A spray drone stands on four soft feet, each made of two equal halves that close from above and below round a level skid tube, 18 mm across and powder coated. The tube's axis must stand at least 15 mm above the ground, and towards its end the tube is straight for only 21.2 mm from the foot's middle. A foot carries 61 N standing and an estimated 660 N in a hard landing; it may not creep along the tube, no metal may touch the ground, fertiliser and sun reach it, and at eight halves a machine 3,200 are needed a year.

EPDM stands up to sun and fertiliser, and 3,200 equal halves a year pay for a simple compression mould that opens along the split.

A closed foot is 35 mm across and 42 mm long, so it ends where the tube begins to bend. Below the tube lie 8.5 mm of rubber. The bore is 17.5 mm, 0.5 mm tight on the tube, and each half stops 0.3 mm short of the middle, so closing it makes it grip.

Each half takes one flanged M3 screw and one sleeve nut, 13 mm either side of the tube's axis. The nut's barrel is 8 mm long, which sets the heads 4 mm from the middle, while their seats are moulded at 4.6 mm. Each half is thus drawn in by 0.6 mm, however hard the screw is turned: 0.3 mm shuts the gap, and 0.3 mm squeezes the 4.3 mm of rubber under the heads. The heads lie sunk, more than 11 mm off the ground.

The middle band is 14 mm wide, with a webbed groove on either side.

The model, in build123d:

```python
"""Foot half. Two of them close round the skid, which runs along Y; each takes one screw head and one nut.
The origin lies on the skid's axis; X points down in the lower half, and up in the upper one."""

from build123d import *

SPLIT = 0.3  # each half of a clamp stops this short of the tube's axis, so that its screws squeeze
LEG_D = 18
FOOT_D = 35
FOOT_L = 42
FOOT_BAND, FOOT_GROOVE_D, FOOT_GROOVE_W, FOOT_END_D = 14, 29, 7, 33
FOOT_SCREW_Z, FOOT_SEAT, FOOT_BORE = 13, 4.6, 17.5  # the bore is tight on the tube
FOOT_HEAD = 6.9
BARREL_D = 4


def facing(point, way):
    """A place whose Z points that way."""
    return Location(Plane(point, z_dir=way))


def outline(plane, points, inset=0, radius=0):
    """A polygon on a plane, drawn in by inset and with round corners."""
    with BuildSketch(plane) as sketch:
        Polygon(*points, align=None)
        if inset:
            offset(amount=-inset, kind=Kind.INTERSECTION)
        if radius:
            fillet(sketch.vertices(), radius)
    return sketch.sketch


def turned(points, axis=Axis.Z):
    """The solid that a profile of (radius, length) points sweeps about X, Y or Z."""
    plane = Plane.YX if axis == Axis.X else Plane.XY if axis == Axis.Y else Plane.XZ
    with BuildPart() as part:
        revolve(outline(plane, points), axis)
    return part.part


def holes(places, way, diameter, depth, point=False):
    """Holes that start at the places and run that way; they end flat, or in the drill's point if point is set."""
    r = diameter / 2
    tool = turned([(0, 0), (r, 0), (r, depth), (0, depth + 0.6 * r * point)])
    return [facing(place, way) * tool for place in places]


band, groove, end = FOOT_BAND / 2, FOOT_BAND / 2 + FOOT_GROOVE_W, FOOT_L / 2
half = [(FOOT_BORE / 2, end), (FOOT_END_D / 2 - 3, end), (FOOT_END_D / 2, end - 3), (FOOT_END_D / 2, groove), (FOOT_GROOVE_D / 2, groove - 1),
        (FOOT_GROOVE_D / 2, band + 1), (FOOT_D / 2, band)]
with BuildPart() as foot:
    add(turned(half + [(r, -y) for r, y in half[::-1]], Axis.Y))
    with BuildSketch(Plane.XZ):  # webs across the grooves
        Rectangle(FOOT_END_D - 1, 3)
        Rectangle(4.6, FOOT_END_D - 1)
        Circle(LEG_D / 2 + 1, mode=Mode.SUBTRACT)
    extrude(amount=groove + 1, both=True)
    split(bisect_by=Plane.YZ.offset(SPLIT))
    add(holes([(0, 0, z) for z in (FOOT_SCREW_Z, -FOOT_SCREW_Z)], (1, 0, 0), BARREL_D, FOOT_D), mode=Mode.SUBTRACT)
    add(holes([(FOOT_SEAT, 0, z) for z in (FOOT_SCREW_Z, -FOOT_SCREW_Z)], (1, 0, 0), FOOT_HEAD + 0.3, FOOT_D), mode=Mode.SUBTRACT)

result = foot.part
```
